We need the elastic body of a six-axis force sensor for a robot's tool end, 2,500 a year, that strains measurably under a 30 N tool load (at least 2 mV/V) and survives 23 N m when the arm stops hard. Its outer part sits in a Ø52 bore on a ledge with a Ø39 opening, held by eight M2.5 threads every 45° from 0° and two Ø3 dowels (22.5° and 157.5°), all on Ø45. Its middle sits on a Ø22 neck, level with the ledge, with a Ø7.96 pilot, four M3 threads (45° and every 90° on) and two Ø3 dowels (5° and 175°) on Ø15. The gauges are silicon bridges with a gauge factor of 130, on foils 6 mm long that cover up to 3.8 mm of the top; the 1.8 mm at one end carry the bridges and fold over an edge, down 3.6 mm of the side.

Separating three forces and three moments takes strain in two directions at several places. A hub and a rim joined by four square spokes offer that: a foil folded over each spoke's edge reads bending on top and on one flank.

The spokes are 4 × 4 mm and 8.5 mm long. Under 30 N of thrust each carries 7.5 N, and 2 mm from its middle, under the bridge, strains by about 20 millionths; with a factor of 130 that is 2.6 mV/V. Of 30 N from the side, the two spokes in line with it take about 13 N each, which on 16 mm² strains them by about 12 millionths, one stretched and one squeezed: 1.5 mV/V each, and 3 when they are read against each other. At 23 N m two spokes take about 750 N each, and 750 × 4.25 mm on a 10.7 mm³ section is 300 MPa before the corner radii of 1.4 mm help. That rules out ordinary aluminium, so it is 7075-T6, which yields at about 500 MPa.

The disc is turned from bar, 4 mm thick, and four windows are cut to leave the spokes. Hub, spokes and rim are one piece, since a joint in the load path would creep and shift the zero. Dowel holes have 0.03 mm of play.

The model, in CadQuery:

```python
"""Force sensor flexure."""

import math
import cadquery as cq

SLIP = 0.04
CLEAR = {2: 2.4, 2.5: 2.9, 3: 3.4, 4: 4.5, 5: 5.5, 6: 6.6}
TOOL_BORE = 52
TOOL_LEDGE_D = 39
SENSOR = 4
SENSOR_HUB_D = 22
SENSOR_SPOKE = 4
SENSOR_FILLET = 1.4
SENSOR_PCD = 45
SENSOR_HUB_PCD = 15
TOOL_POST_ANGLES = (45, 135, 225, 315)
SENSOR_PIN_D, SENSOR_PIN_PLAY, SENSOR_HUB_PINS, SENSOR_RIM_PINS = 3, 0.03, (5, 175), (22.5, 157.5)  # each pair fits at one angle only; the disc also fits turned over, so see that the gauges face away from its seats


def polar(r, degrees):
    return (r * math.cos(math.radians(degrees)), r * math.sin(math.radians(degrees)))


def around(n, start=0):
    return [start + 360 * k / n for k in range(n)]


def on_circle(pcd, angles):
    return [polar(pcd / 2, a) for a in angles]


SENSOR_SCREWS = around(4)
SENSOR_HUB_SCREWS = around(4, 45)
SENSOR_PILOT_D = 8


def sensor_windows(corner=SENSOR_FILLET):
    """The four openings between the sensor's hub, spokes and rim."""
    return (
        cq.Workplane("XY")
        .circle(TOOL_LEDGE_D / 2)
        .circle(SENSOR_HUB_D / 2)
        .extrude(SENSOR)
        .cut(cq.Workplane("XY").box(TOOL_BORE, SENSOR_SPOKE, 3 * SENSOR))
        .cut(cq.Workplane("XY").box(SENSOR_SPOKE, TOOL_BORE, 3 * SENSOR))
        .edges("|Z")
        .fillet(corner)
    )


def sensor_pins():
    return on_circle(SENSOR_PCD, SENSOR_RIM_PINS) + on_circle(SENSOR_HUB_PCD, SENSOR_HUB_PINS)


def make_force_sensor():
    """Each spoke is gauged at its root, on top and on one flank: eight bridges give the three forces and the three moments.
    30 N of thrust strains them by 20 millionths, 2.6 mV/V; the brake's 23 N m stress the spokes with 270 MPa at most."""
    return (
        cq.Workplane("XY")
        .circle((TOOL_BORE - SLIP) / 2)
        .circle(SENSOR_PILOT_D / 2)
        .extrude(SENSOR)
        .edges("%CIRCLE")
        .chamfer(0.4)
        .cut(sensor_windows())
        .faces(">Z")
        .workplane(origin=(0, 0, 0))
        .pushPoints(on_circle(SENSOR_PCD, SENSOR_SCREWS + list(TOOL_POST_ANGLES)))
        .hole(CLEAR[2.5])
        .pushPoints(on_circle(SENSOR_HUB_PCD, SENSOR_HUB_SCREWS))
        .hole(CLEAR[3])
        .pushPoints(sensor_pins())
        .hole(SENSOR_PIN_D + SENSOR_PIN_PLAY)
    )


result = make_force_sensor()
```
